There's a 180 mm round hatch in the top plate of the drone's frame, with the electronics below. The battery tray sits over it and acts as its lid. We need a seal between the two, 200 a year.

Taking the hatch's centre as datum, the tray's underside is flat and 3 mm above the plate, held there by hard spacers that carry the packs. On its nearest side the flat ends 100.6 mm from the centre, where the tray bends up. The nearest spacers are 8 mm across at (±88, ±88). Rain and hose water run over the plate. The tray comes off for repairs, and the boards must still pass through the full hatch.

Since the spacers fix the gap at 3 mm, the seal only has to fill it softly. I choose a ring of soft closed-cell EPDM foam 4 mm thick, squeezed by a quarter, which takes up unevenness in plate and tray without lifting the tray off its spacers. Open-cell foam would soak up water and let it through at so light a squeeze.

The bore matches the hatch at 180 mm, so the opening stays free. The ring is 9 mm wide, which brings its outside to radius 99 mm. That is 1.6 mm inside the end of the tray's flat, so the whole width is pressed. The spacers stand well outside.

It is laser-cut from sheet in one piece, with no joint to leak, and glued to the plate so that it stays put when the tray comes off.

The model, in OpenSCAD:

```openscad
// Hatch gasket.

$fn = 360;

hatch_d = 180;  // under the tray: boards and arm plugs come out through it
hatch_gasket_w = 9;
hatch_gasket_t = 4;  // squeezed by a quarter

d = hatch_d + 2 * hatch_gasket_w;
wall = hatch_gasket_w;
length = hatch_gasket_t;

linear_extrude(length)
    difference() {
        circle(d = d);
        circle(r = d / 2 - wall);
    }
```
